- Closes the open end of a square tube on a lifting frame that works in the rain and is hosed down.
- Tube: 50 x 50 mm, wall 3 mm, outer corner radius 6 mm, sawn square, painted later.
- It may add 6 mm to the tube's length, and must not stand proud of its sides, where hoses and hands pass.
- No working load, only knocks against racks and walls.
- It has to stay on for the machine's life. 960 a year.

A pushed-in plug would save welding, but knocks work it loose and water then stands in the tube. A welded steel lid stays on and is painted with the frame.

It is a 48 mm square of 4 mm S355, cut by laser. That leaves 1 mm of the tube's end showing all round, so the weld has a corner to lie in. Even a small MAG fillet, with legs of about 3 mm, spills over that 1 mm, so the bead is ground flush with the tube's sides before painting; what stays in the corner is enough for a lid that only takes knocks. The 5 mm corner radius follows the tube's 6 mm at the same distance.

The lid rests on the 3 mm wall and does not drop inside, so the saw cut needs no fitting. At 4 mm it is a little thicker than the tube and takes knocks without denting.

The model, in CadQuery:

```python
"""Bar end."""

import cadquery as cq

TUBE = (50, 50, 3)

half = TUBE[0] / 2 - 1

result = (
    cq.Workplane("XY")
    .rect(2 * half, 2 * half)
    .extrude(4)
    .edges("|Z")
    .fillet(5)
)
```
